A small robot vehicle tows trailers. This part joins the bar that carries the tow ball to two crossbars on the vehicle's frame.

Datum: the front bolt's axis at the crossbars' top face; x to the rear, z up.
- Two M12 bolts come up through the crossbars at x = 0 and 87.5. They screw into a steel strip 130 long, 40 wide and 15 thick, which lies inside this part from x = -20.
- The ball's bar is 60 wide. Its front face leans 15 degrees, top toward the front, and passes x = 130 at z = 30.
- At x = 106 the part goes out through a panel window 63 wide, from z = -1.5 to 63.5.
- Pull: 1400 N to the rear, at z = 38.
- Outdoor use; 100 a year.

The pull runs at z = 38, so I want the section's middle close to that height. A 60 x 60 square tube puts it at 30. The pull is then only 8 mm off axis, 11 N m, and the tube itself is hardly stressed. What sets the size is joining: 60 matches the ball bar's width for a weld all round, and clears the window by 1.5 mm a side.

The 4 mm wall leaves 52 mm inside, which gives the threaded strip 6 mm on each side. Those gaps are 15 mm deep and too narrow for a torch, so the strip is welded down across its two ends, before the ball bar shuts the tube. The pull tips the shank with 1400 x 38 = 53 N m, or about 610 N on the front bolt. The two 13.5 mm holes go through the floor only, so the bolts clamp floor and strip and can't squash the tube.

It is S235 stock, sawn square in front and at 15 degrees behind, 150 mm long on its axis, then drilled. Powder coat follows the welding.

CAD program (build123d, mm):

```python
"""Hitch shank. The origin is on the tube's axis at its front end: 20 in front of the brief's datum and 30 above it."""

from functools import cache
from build123d import *

X = Vector(1, 0, 0)
Z = Vector(0, 0, 1)
SHELL_X = 717
SHELL_T = 1.5
SHIM_T = 3
SHANK, SHANK_WALL, SHANK_FROM, SHANK_TO = 60, 4, 590, 740
DROP_ANGLE = 15
TUBE = 30
END_BAR_X = SHELL_X - SHELL_T - SHIM_T - TUBE / 2
HITCH_BAR_X = (610, END_BAR_X)
CLEAR = {3: 3.2, 4: 4.5, 5: 5.5, 6: 6.6, 8: 9, 10: 11, 12: 13.5}


def at(point, z=Z, x=None):
    """The place whose origin is the point, with its z (and x) along the given ways."""
    return Location(Plane(Vector(point), x_dir=x, z_dir=z))


SHANK_L = SHANK_TO - SHANK_FROM


@cache
def make_hitch_shank():
    with BuildPart() as shank:
        with BuildSketch(Plane.YZ):
            RectangleRounded(SHANK, SHANK, 1.5 * SHANK_WALL)
            RectangleRounded(SHANK - 2 * SHANK_WALL, SHANK - 2 * SHANK_WALL, SHANK_WALL / 2, mode=Mode.SUBTRACT)
        extrude(amount=SHANK_L + SHANK / 2)
        split(bisect_by=Plane((SHANK_L, 0, 0), z_dir=X.rotate(Axis.Y, -DROP_ANGLE)), keep=Keep.BOTTOM)
        with Locations([at((x - SHANK_FROM, 0, -SHANK / 2), -Z) for x in HITCH_BAR_X]):
            Hole(CLEAR[12] / 2, SHANK_WALL)
    return shank.part


result = make_hitch_shank()
```
